- Closes the outer tube of a linear actuator, guides its rod and keeps water out.
- Datum: the rod's axis and the tube's end face.
- Rod: 19 mm, anodised aluminium, sliding at 4.5 mm/s.
- Tube outline: 28 mm wide, half round on one side, flat on the other at 20 mm from the axis. It has two M3 threads 16 mm toward the flat side and 10 mm to either side of the middle.
- A foam gasket, 1.5 mm thick, lies on the tube's end and must be squeezed to 1 mm. It has openings round the two screws.
- With the rod drawn in, its eye stands at least 14 mm from the tube's end.
- It must come off for service, to free a switch strip in the tube.
- 800 a year.

The rod needs a guide, a seal and a lid in 14 mm of length. Acetal slides well on anodised aluminium, so one milled piece does all three without a separate bush.

The plate is 8 mm thick and follows the tube's outline. The bore is 19.2 mm with a lead-in. In its middle is a groove 22.4 mm in diameter and 2.5 mm wide for a 19 × 2 O-ring. The groove leaves 1.7 mm for the 2 mm ring, a squeeze of 15%.

Two lands, 1 mm high, surround the screws and stand directly on the tube. They set the foam's thickness however hard the screws are tightened. With them the cap takes 9 mm, which leaves 5 mm to the rod's eye.

The M3 screws are countersunk, so nothing stands up toward the eye.

The model, in FreeCAD:

```python
"""End cap. Z is the rod's axis, toward its eye; z = 0 is the plate's underside, so the tube's end face lies at z = -1."""

import math
import FreeCAD as App
import Part
from FreeCAD import Vector

CASE_W = 37
CASE_BACK = -20
LAND_H = 1
LAND_R = 2.8
PORTS = [(-16, 10), (-16, -10)]
SLEEVE_W = 28
CAP_T = 8
ROD_D = 19
LEAD_IN = 0.5
CLEAR = {3: 3.4, 4: 4.5, 5: 5.5, 6: 6.6, 8: 9}
Z = Vector(0, 0, 1)


def bore(at, along, d, depth):
    return Part.makeCylinder(d / 2, depth, at, along)


def countersink(at, along, d):
    return Part.makeCone(d / 2, 0, d / 2, at, along)


def sunk(at, along, d, depth):
    """A clearance hole with a countersink for ISO 10642."""
    return bore(at, along, CLEAR[d], depth).fuse(countersink(at, along, 2.24 * d))


def seat(at, along, d, depth):
    """A bore with a lead-in."""
    lead_in = Part.makeCone(d / 2 + LEAD_IN, d / 2, LEAD_IN, at, along)
    return bore(at, along, d, depth).fuse(lead_in)


def sleeve(start, end):
    """The sleeve's outline, extruded from z = start to z = end."""
    r = SLEEVE_W / 2
    back = CASE_BACK
    c = 3  # corner radius
    m = c * (1 - math.sqrt(0.5))  # from a corner's sides to its arc's middle

    def p(x, y):
        return Vector(x, y, start)

    edges = [
        Part.LineSegment(p(back + c, -r), p(0, -r)).toShape(),
        Part.Arc(p(0, -r), p(r, 0), p(0, r)).toShape(),
        Part.LineSegment(p(0, r), p(back + c, r)).toShape(),
        Part.Arc(p(back + c, r), p(back + m, r - m), p(back, r - c)).toShape(),
        Part.LineSegment(p(back, r - c), p(back, c - r)).toShape(),
        Part.Arc(p(back, c - r), p(back + m, m - r), p(back + c, -r)).toShape(),
    ]
    return Part.Face(Part.Wire(edges)).extrude(Vector(0, 0, end - start))


def lands():
    """Round the two screws at a tube's end."""
    shapes = []
    for x, y in PORTS:
        y0, y1 = sorted((y - math.copysign(LAND_R, y), 3 * y))
        block = Part.makeBox(CASE_W / 2 + LAND_R, y1 - y0, LAND_H, Vector(x - CASE_W / 2, y0, -LAND_H))
        upright = [e for e in block.Edges if e.BoundBox.ZLength > LAND_H / 2]
        shapes.append(block.makeFillet(LAND_R, upright))
    return shapes


SEAL_GROOVE = (22.4, 2.5)  # for O-ring 19 x 2

cap = sleeve(0, CAP_T)
for land in lands():
    cap = cap.fuse(land.common(sleeve(-LAND_H, 0)))
cap = cap.removeSplitter()
cap = cap.cut(seat(Vector(0, 0, 0), Z, ROD_D + 0.2, CAP_T))
cap = cap.cut(bore(Vector(0, 0, (CAP_T - SEAL_GROOVE[1]) / 2), Z, *SEAL_GROOVE))
for x, y in PORTS:
    cap = cap.cut(sunk(Vector(x, y, CAP_T), -Z, 3, CAP_T + LAND_H))

result = cap.removeSplitter()
Part.show(result)
```
